Please design the sleeve that encloses a spin dryer's motor, so that its painted steel and bearings stay behind a surface that can be wiped. Distances run rearward from the bowl face, which can reach 80 °C.

- Rear end: a PVC collar with a recess 165.4 mm across and 6.5 mm deep, its floor at 170.5 mm. A ledge 158.4 mm across stands inside the last 3 mm.
- Front end: the motor flange, 149 mm across and as hot as the bowl.
- At 270 degrees, 7 mm from the bowl, a nitrogen barb sticks out to 89 mm radius. Its stem is 3.2 mm thick.
- At 0 degrees a 7.4 mm cable comes out. It must be free to swing 6 mm to either side and to lie up to 40 mm from the bowl.

Sleeve and collar slide off rearward together, with barb and cable in place. Stay within 100 mm of the axis. Cleaning is with water and dilute alcohol. Quantity: 300 a year.

A plain tube does this job, and at 300 a year stock PVC tube needs no tooling. I face it to length on the lathe and mill two notches. PVC cements to the collar and stands dilute alcohol, which can craze acrylic.

The tube is 165 mm outside and 159 mm inside. That leaves 0.2 mm all round for cement in the collar's recess and 0.3 mm round the ledge.

PVC softens near 80 °C, so it must not touch the hot end. At 169.5 mm long it stops 1 mm short of the bowl, and its bore stands 5 mm off the flange.

Both notches are open at the front edge; closed holes would trap barb and cable when the sleeve slides off. The barb's notch is 12.7 mm wide and 13 mm high, with 4.75 mm on each side of the stem. The cable's is 20 mm wide and 50 mm high, which covers the swing asked. Both end in a full radius, so no sharp corner can start a crack.

CAD program (FreeCAD, mm):

```python
"""Shroud. Z runs rearward from its front edge, which lies 1 mm behind the bowl face."""

import FreeCAD as App
import Part
from FreeCAD import Vector

EDGE = 0.5  # usual chamfer
GASKET_T = 3
SEAT_DEPTH = 2.4
FLANGE_H = 26
BELL_T = 10
SHELL_L = 134.5
TUBE_D = 165
TUBE_BORE = 159
BARB_NOTCH = (12.7, 13)  # wide, high
CABLE_NOTCH = (20, 50)
FACE_Z = GASKET_T - SEAT_DEPTH
BELL_Z = FACE_Z + FLANGE_H
SHELL_Z = BELL_Z + BELL_T
REAR_Z = SHELL_Z + SHELL_L
SHROUD_L = REAR_Z - FACE_Z - 1  # ends clear of the bowl


def notch(angle, wide, high):
    """Round-topped cutter through the wall at this angle, open at the bottom."""
    x = TUBE_D / 2 - 10
    r = wide / 2
    low = Vector(x, -r, -high)
    left = Vector(x, -r, high - r)
    top = Vector(x, 0, high)
    right = Vector(x, r, high - r)
    end = Vector(x, r, -high)
    profile = Part.Wire([
        Part.LineSegment(low, left).toShape(),
        Part.Arc(left, top, right).toShape(),
        Part.LineSegment(right, end).toShape(),
        Part.LineSegment(end, low).toShape(),
    ])
    cutter = Part.Face(profile).extrude(Vector(20, 0, 0))
    return cutter.rotated(Vector(0, 0, 0), Vector(0, 0, 1), angle)


shroud = Part.makeCylinder(TUBE_D / 2, SHROUD_L)
shroud = shroud.cut(Part.makeCylinder(TUBE_BORE / 2, SHROUD_L + 2, Vector(0, 0, -1)))
rims = [e for e in shroud.Edges
        if isinstance(e.Curve, Part.Circle) and abs(2 * e.Curve.Radius - TUBE_D) < 1e-4]
shroud = shroud.makeChamfer(EDGE, rims)
for angle, (wide, high) in (270, BARB_NOTCH), (0, CABLE_NOTCH):
    shroud = shroud.cut(notch(angle, wide, high))

result = shroud
Part.show(result)
```
